We need the end flange of a gas flowmeter spool, 4,000 a year. Take the sealing face as datum.

It bolts to a DN50 PN16 raised-face flange to GB/T 9119: 165 mm outside, 20 mm thick including a raised face of 99 x 2 mm, and four 18 mm holes on 125 mm.

From behind it receives a 304 stainless pipe, 57 mm outside (within 0.5%) with a 3.5 mm wall and a square sawn end. That end must come to rest 4 mm behind the datum, because two flanges and one pipe set the spool's length. The joint is permanent and gas-tight, with no crevice open to the gas.

Test pressure is 24 bar, which pulls pipe and flange apart with 6.1 kN. Gas runs up to 220 °C; the skid stands outdoors. Behind the 20 mm plate, keep within 70 mm diameter so that nuts and spanners have room.

The standard fixes the plate, so my choices lie in how it takes the pipe. I use 304, which welds to the pipe without trouble. At 4,000 a year a forged blank saves cutting each disc from bar; turning and drilling finish it.

The socket is 57.5 mm, which still passes a pipe at its upper limit of 57.3 mm. It ends on a shoulder 4 mm behind the face, where the bore drops to 54 mm. The pipe's wall therefore rests on 1.5 mm of shoulder, and its inner 2 mm stays open to a weld from the front. That weld closes the crevice to the gas.

The second weld goes behind. A low hub, 3 mm high and 65 mm across at its end, leaves a 3.15 mm land round the socket's lead-in, enough for a 3 mm fillet. The hub widens to 68 mm at the plate, inside the 70 mm allowed.

The model, in build123d:

```python
"""Flange."""

from build123d import *

PIPE_SETBACK = 4
FLANGE_D, FLANGE_T = 165, 20
HUB, HUB_D, HUB_ROOT_D = 3, 65, 68  # a low turned hub, with a 3 mm fillet weld on it, in place of a heavy bead
FACE_D, FACE_H = 99, 2
FLANGE_SOCKET, FLANGE_BORE = 57.5, 54  # the pipe, of class D4 (0.5%), stops on the shoulder between them
BOLT_CIRCLE, BOLT_HOLE, BOLTS = 125, 18, 4
FLANGE_FRONT = [(FACE_D / 2, 0), (FACE_D / 2 + FACE_H, FACE_H), (FLANGE_D / 2 - 1, FACE_H), (FLANGE_D / 2, FACE_H + 1)]
FLANGE_BACK = [(HUB_D / 2, FLANGE_T + HUB), (HUB_ROOT_D / 2, FLANGE_T), (FLANGE_D / 2 - 1, FLANGE_T), (FLANGE_D / 2, FLANGE_T - 1)]
FLANGE_IN = [(FLANGE_SOCKET / 2 + 0.6, FLANGE_T + HUB), (FLANGE_SOCKET / 2, FLANGE_T + HUB - 1.5), (FLANGE_SOCKET / 2, PIPE_SETBACK),
             (FLANGE_BORE / 2, PIPE_SETBACK)]


def revolved(*outline):
    """An outline of (radius, height) turned about z; a third number rounds that corner."""
    with BuildPart() as p:
        with BuildSketch(Plane.XZ) as s:
            Polygon(*[corner[:2] for corner in outline], align=None)
            for r, z, radius in (corner for corner in outline if len(corner) == 3):
                fillet(s.vertices().sort_by_distance((r, z))[0], radius)
        revolve(axis=Axis.Z)
    return p.part


with BuildPart() as p:
    add(revolved((FLANGE_BORE / 2, 0), *FLANGE_FRONT, *FLANGE_BACK[::-1], *FLANGE_IN))
    with PolarLocations(BOLT_CIRCLE / 2, BOLTS, 180 / BOLTS):
        Hole(BOLT_HOLE / 2)

result = p.part
```
